On each side of a toothed pulley a ring keeps the 50 mm belt on its 52 mm face and holds the bearing's inner ring 4 mm from the pulley's shoulder. The journal is 60.02 mm, the pulley 84.1 mm over its teeth, and the belt's back runs at 88.4 mm; the bearing's inner ring is 71 mm across, with a standing seal and outer ring beyond it. The ring turns with the pulley at up to 667 rpm and must pass through a 95 mm bore during assembly, and 1,600 are wanted a year.

Side forces from the belt are light, and the hub has over 900 mm² to take the bearing's push, so 6061-T6 is enough. It is turned and parted from tube, faced on the hub side and anodised.

The rim is 91 mm across. That stands 1.3 mm above the belt's back and stays 2 mm clear of the 95 mm bore all round. The rim is 2 mm thick, and from the tooth tips outward its face leans away by 0.6 mm, so a drifting belt is led back and its edge is not cut.

The hub is 4 mm thick and 70 mm across. It bears on the 71 mm inner ring alone, and the thinner rim keeps 2 mm from the outer ring and seal.

A 60.08 mm bore slips over the journal. Its 0.6 mm chamfer on the pulley side clears the corner at the shoulder, so the ring sits flat.

The model, in CadQuery:

```python
"""Pulley flange. Guides the belt and spaces the bearing's inner ring."""

import cadquery as cq

PULLEY_D = 84.1
FLANGE_D, FLANGE_BORE, FLANGE_HUB, FLANGE_T, FLANGE_RIM, FLANGE_FLARE = 91, 60.08, 70, 4, 2, 0.6


def flange_profile():
    """Half the flange ring's section as (radius, z), from the bore on the belt's side."""
    bore, hub, rim = FLANGE_BORE / 2, FLANGE_HUB / 2, FLANGE_D / 2
    return [(bore, 0.6), (bore + 0.6, 0), (PULLEY_D / 2, 0), (rim, FLANGE_FLARE), (rim, FLANGE_RIM), (hub, FLANGE_RIM), (hub, FLANGE_T), (bore + 0.3, FLANGE_T), (bore, FLANGE_T - 0.3)]


result = (
    cq.Workplane("XZ")
    .polyline(flange_profile())
    .close()
    .revolve(360, (0, 0, 0), (0, 1, 0))
)
```
